Plate on our laser cutter rests on a row of identical upright supports, 55 mm apart. The beam that has cut through the plate strikes them, so they wear out and the operator must change them by hand, without tools.

Datum: the middle of the cutting field for x, the floor of the holding slots for z. Four combs hold each support at x = -765, -255, 255 and 765. Their slots are 3.4 mm wide and 35 mm deep. The plate must lie at z = 70. The cutting field covers x = ±750. A ledge stands at x = -798 and a guard at x = 850.

The table carries 12.4 kN over 58 supports. While a plate is being laid down, one support may take a tenth of that midway between two combs. Contact with the plate should be small, to limit spatter marks. We make 17,400 a year, and spares besides.

This is a wearing part, so it should be a flat blank with no further work. I cut it by laser from 3 mm S235 and leave it bare, since paint would burn off. It drops into the 3.4 mm slots with 0.4 mm of play.

The blank is 1,632 mm long and 70 mm high. It overhangs the outer combs and still fits between ledge and guard.

The top edge has 51 teeth at 32 mm pitch, each 22 mm high with a 2 mm tip. The plate touches only these tips, and slag falls between them.

Below the teeth 48 mm remains. With 1,240 N midway across a 510 mm span, the moment is 158 N m and the section modulus 3 x 48² / 6 = 1,152 mm³. That gives 137 MPa, below the 235 MPa yield.

The part in CadQuery (millimetres):

```python
"""Slat. Its origin is the middle of its lower edge, which lies at x = 28, z = 0 from the brief's datum, so it spans x = -788 to 844 there."""

import cadquery as cq

HEAVY_SHEET = 3
SLAT_HIGH = 70
TEETH, TOOTH_PITCH, TOOTH_HIGH, TOOTH_TIP = 51, 32, 22, 2


def row(count, pitch):
    return [(k - (count - 1) / 2) * pitch for k in range(count)]


def make_slat():
    half, root = TEETH * TOOTH_PITCH / 2, SLAT_HIGH - TOOTH_HIGH
    saw = [p for x in row(TEETH, TOOTH_PITCH)[::-1] for p in ((x + TOOTH_PITCH / 2, root), (x + TOOTH_TIP / 2, SLAT_HIGH), (x - TOOTH_TIP / 2, SLAT_HIGH))]
    return (
        cq.Workplane("XZ")
        .polyline([(-half, 0), (half, 0), *saw, (-half, root)])
        .close()
        .extrude(HEAVY_SHEET / 2, both=True)
    )


result = make_slat()
```
